A lit sign on a robot's chest tells people that it is guiding someone. This pane covers the sign. It should look black when the sign is off and let red and green light through when it is on.

- It lies behind a frame with an opening of 156 × 302 mm.
- Four 3.5 mm screws pass through it into the frame, at the corners of an 80 × 316 mm rectangle centred on the opening.
- The same screws press the LED carrier's feet on its back.
- The LED faces are 7 mm behind the frame's rear face. The pane must not touch them when someone pushes its middle with 50 N.
- Indoors, 0 to 40 °C, wiped daily.
- Needed: 20 a year.

Smoked acrylic does the optical work in the material itself: dark from outside, and the LEDs shine through. It is laser cut from sheet, which also leaves clean edges.

At 3 mm thick the pane leaves 4 mm to the LEDs. But a push drives it away from the frame, and the screws and the carrier's feet hold it only at top and bottom. Its section has 172 × 3³ / 12 = 387 mm⁴, so with these alone, even if they held both ends rigid, it would bend 50 × 302³ / (192 × 3,000 × 387) = 6.2 mm and hit the LEDs. Both long edges are therefore glued to the frame over the opening's full height, with a strip of neutral-cure silicone 6 mm wide. Held so along the opening's edges, the pane bends as a plate, about 0.0165 × 50 × 156² / 7,760 = 2.6 mm under the push, and stays clear. The silicone is elastic, so the pane can still expand; to change the pane, the strips are cut.

The pane is 172 × 328 mm. It overlaps the frame by 8 mm at the sides and by 13 mm at top and bottom, where the screws pass. Its holes are 5 mm for 3.5 mm screws. That leaves 0.75 mm all round, so the pane can expand without a screw bearing on a brittle edge. The corners are rounded to 4 mm.

CAD program (CadQuery, mm):

```python
"""Sign window."""

import cadquery as cq

WALL = 3  # all covers
PANE = (172, 328)  # both long edges are glued to the frame with silicone, 6 wide
PANE_HOLES = (80, 316)


def make_sign_window():
    window = cq.Workplane("XY").rect(*PANE).extrude(WALL).edges("|Z").fillet(4)
    holes = cq.Workplane("XY").rarray(*PANE_HOLES, 2, 2).circle(5 / 2).extrude(WALL)
    return window.cut(holes)


result = make_sign_window()
```
